The fixed half of the customer's die is bolted to this platen in a 250 kN die casting clamp. Positions are from the die face and the machine's axis.

- Dies: two upright T-slots 12 to ISO 299, 104 mm apart, and a 60 mm locating bore on the axis, which the die's ring enters by 24 mm. The full 250 kN may come from a die only 156 mm wide and 140 mm high.
- Tie bars: four, 210 mm apart across and 270 mm in height, pass through on 31.94 mm seats. Their shoulders rest on the die face.
- Spacers: one round each bar takes the force from the back, 42 mm outside and 32.5 mm inside, with 0.5 mm chamfers. The next plate begins 200 mm behind the die face.
- Nozzle: it comes from behind on the axis, with a heater 52 mm across.
- Slideways: two, 50 mm wide, 115 mm either side, tops 185 mm below the axis. The platen slides 220 mm along them.

100 a year.

The die pushes in the middle and the spacers hold at the corners, so this is a plate in bending. I mill and bore it from flame-cut C45 plate, 310 by 370 mm and 105 mm thick, and paint it. Half the force acts 35 mm from the axis and is held at 135 mm: 125,000 N × 100 mm / ((310 − 80) × 105² / 6) = 30 MPa.

Under each spacer about 439 mm² bear, so 62,500 N gives 142 MPa, which C45 stands. Outside each 32 mm bar hole 34 mm of metal remain, both ways. The lower edge lies 185 mm below the axis, on the slideways.

The locating bore is 60 mm for the first 26 mm, enough for the ring. Behind that it opens to 80 mm, which leaves 14 mm of air round the heater. The wide part begins 5.5 mm deeper than the T-slots' floor, so no 2 mm web is left beside them. Grooves of 8 mm carry the slots' lines over the top and back.

CAD program (build123d, mm):

```python
"""Fixed platen."""

from build123d import *

def pm(size):
    return (-size, size)


def about(middle, size):
    return (middle - size / 2, middle + size / 2)


def grid(first, second):
    return [(a, b) for a in first for b in second]


FRONT_SEAT = 32
BAR_Y, BAR_Z = 105, 135
BARS = grid(pm(BAR_Y), pm(BAR_Z))
PLATEN_Y = 155
PLATEN_Z = 185
FIXED_T = 105
SLOT_Y, SLOT_MARK, PLATEN_R, NOZZLE_ROOM = 52, 8, 4, 80
LOCATING_D = 60
TIP_U = 20
ADD = Mode.ADD
CUT = Mode.SUBTRACT
ALONG = {"x": (1, 0, 0), "y": (0, 1, 0), "z": (0, 0, 1)}
MIDDLE = [(0, 0)]


def across(axis, at):
    return {"x": Plane.YZ.offset(at), "y": Plane.XZ.offset(-at), "z": Plane.XY.offset(at)}[axis]


def outline(corners):
    """A closed outline; a third number at a corner is its radius."""
    with BuildSketch() as sketch:
        turning = sum(a[0] * b[1] - b[0] * a[1] for a, b in zip(corners, [*corners[1:], corners[0]]))
        Polygon(*[c[:2] for c in (corners if turning > 0 else corners[::-1])], align=None)
        for c in corners:
            if len(c) > 2:
                fillet(sketch.vertices().sort_by_distance((*c[:2], 0))[0], c[2])
    return sketch.sketch


def oblong(a, b, r=0):
    return outline([(*c, r) if r else c for c in ((a[0], b[0]), (a[1], b[0]), (a[1], b[1]), (a[0], b[1]))])


def prism(axis, sketch, span, mode=ADD, frame=Location()):
    extrude(frame * (across(axis, min(span)) * sketch), max(span) - min(span), dir=(frame * Pos(ALONG[axis])).position - frame.position, mode=mode)


def block(x, y, z, mode=ADD, frame=Location()):
    prism("z", oblong(x, y), z, mode, frame)


def boss(axis, d, span, places=MIDDLE, mode=ADD, frame=Location()):
    with BuildSketch() as sketch:
        with Locations(*places):
            Circle(d / 2)
    prism(axis, sketch.sketch, span, mode, frame)


def drill(axis, d, span, places=MIDDLE, frame=Location()):
    boss(axis, d, span, places, CUT, frame)


def t_slot(y):
    """Section of a T-slot 12 (ISO 299), as depth and y."""
    half = [(0, 6), (12, 6), (12, 10), (20.5, 10)]
    return [(depth, y + side * width) for side in pm(1) for depth, width in half[::side]]


def platen(thickness, die_face):
    """A die platen with two T-slots, which go on as grooves over its top."""
    prism("x", oblong(pm(PLATEN_Y), pm(PLATEN_Z), PLATEN_R), (0, thickness))
    for y in pm(SLOT_Y):
        prism("z", outline([(abs(die_face - depth), width) for depth, width in t_slot(y)]), pm(PLATEN_Z), CUT)
        block((0, thickness), about(y, SLOT_MARK), (PLATEN_Z - SLOT_MARK, PLATEN_Z), CUT)


with BuildPart() as part:
    platen(FIXED_T, 0)
    for y in pm(SLOT_Y):
        block((FIXED_T - SLOT_MARK, FIXED_T), about(y, SLOT_MARK), pm(PLATEN_Z), CUT)
    drill("x", FRONT_SEAT, (0, FIXED_T), BARS)
    drill("x", LOCATING_D, (0, FIXED_T))
    drill("x", NOZZLE_ROOM, (TIP_U + 6, FIXED_T))

result = part.part
```
